A satellite receiver with a patch antenna lies on top of a drone's flat metal lid and needs shelter from rain and knocks.

- Receiver: 60 × 60 × 16 mm, centred on the datum, which is the middle of the lid's top face. Its lead goes down through the lid beneath it.
- The antenna looks straight up and must receive through the cover.
- A connector strip begins 85 mm to the left of the datum.
- The drone is slid in under the bar of the next shelf, which passes 27 mm above the lid.
- The cover must come off for service without leaving holes in the lid.
- It flies, so every gram counts.
- 40 a year.

Metal over the antenna would block it, so the cover is plastic: PA12, sintered, since 40 a year don't pay for a mould.

It is a plain open box of 69 × 69 × 24 mm. The inside measures 64 × 64 × 22 mm, which leaves 2 mm round the receiver and 6 mm above it. The roof over the antenna is 2 mm thick. The side walls are 2.5 mm, and their lower edge is the face for the foam tape that holds the cover to the lid. Tape seals the joint, peels off for service and needs no holes.

At 24 mm high, on tape 1 mm thick, it passes the shelf's bar with 2 mm to spare, and its left side ends 50.5 mm short of the connector strip. The upright corners have a 3 mm radius and the top edge 1.5 mm, so that no sharp corner takes a knock.

The plan keeps close to the receiver to save weight: the cover's 24 cm³ of PA12 weigh about 24 g. With the same walls and height, a plan of 88 × 86 mm would weigh about 33 g, and its 10 mm or more of room round the receiver would serve nothing.

The part in OpenSCAD (millimetres):

```openscad
// Radio cover.

$fn = 96;

RADIO_COVER = [69, 69, 24];  // its inside clears the receiver by 2 all round
w = RADIO_COVER[0];
d = RADIO_COVER[1];
h = RADIO_COVER[2];

corner = 3;
top_fillet = 1.5;
eps = 0.01;

module rounded(w, h, radius) {
    offset(r = radius)
        square([w - 2 * radius, h - 2 * radius], center = true);
}

// Round post with its top edge filleted
module post(radius, height, fillet) {
    rotate_extrude()
        polygon(concat(
            [[0, 0], [radius, 0]],
            [for (a = [0 : 3.75 : 90])
                [radius - fillet + fillet * cos(a),
                 height - fillet + fillet * sin(a)]],
            [[0, height]]
        ));
}

module shell() {
    hull()
        for (x = [-1, 1], y = [-1, 1])
            translate([x * (w / 2 - corner), y * (d / 2 - corner), 0])
                post(corner, h, top_fillet);
}

difference() {
    shell();
    translate([0, 0, -eps])
        linear_extrude(h - 2 + eps)
            rounded(w - 5, d - 5, 1);
}
```
